The landing legs of a drone are carbon tubes that the user pushes into sockets by hand. This part closes a tube's upper end and keeps the leg from falling out in flight.

- Tube: 7 mm outside, 5.06 mm inside. Its end face is the datum.
- Socket: a 7.14 mm bore that ends in a cone, which stops the leg 6 mm above the datum.
- Retention: an O-ring 4.5 x 1.5 mm, gripping the bore.
- On landing about 50 N pushes the leg home. Side load must stay on the tube.
- Wet grass and rain; the tube's carbon corrodes bare metal that touches it.
- 3,000 a year.

A ring groove this small needs clean edges and a true diameter, which turning gives in one set-up from bar. Aluminium 6061-T6 is light, and anodising parts it from the carbon.

The head is 6.9 mm across, 0.1 mm under the tube, so the tube touches the bore and takes the side load. It is 6 mm long, the distance to the stop. In its middle lies a groove 2 mm wide and 4.6 mm in diameter. The ring then has (7.14 - 4.6) / 2 = 1.27 mm of room for its 1.5 mm section: a squeeze of 15%, enough to hold a light leg and still pull by hand.

The stem, 5 mm by 10 mm, is bonded into the tube with 0.03 mm all round. The landing force passes from shoulder to tube end and doesn't load the glue. Chamfers of 0.4 mm lead in both ends; the upper one meets the cone.

CAD program (CadQuery, mm):

```python
"""Leg plug. The rod's upper end, whose O-ring holds the leg in its socket. Its shoulder is z = 0"""

import cadquery as cq

LEG_D = 7
LEG_BORE = 5
FOOT_STEM = 10
FOOT_CHAMFER = 0.4
PLUG_D = 6.9
PLUG_L = 6
GROOVE_D = 4.6
GROOVE_W = 2


def tube(outer, bore, length):
    return cq.Workplane("XY").circle(outer / 2).circle(bore / 2).extrude(length)


plug = (
    cq.Workplane("XY")
    .circle(PLUG_D / 2)
    .extrude(PLUG_L)
    .faces(">Z")
    .edges()
    .chamfer(FOOT_CHAMFER)
)
stem = (
    cq.Workplane("XY")
    .circle(LEG_BORE / 2)
    .extrude(-FOOT_STEM)
    .faces("<Z")
    .edges()
    .chamfer(FOOT_CHAMFER)
)
groove = tube(LEG_D, GROOVE_D, GROOVE_W).translate((0, 0, (PLUG_L - GROOVE_W) / 2))

result = plug.union(stem).cut(groove)
```
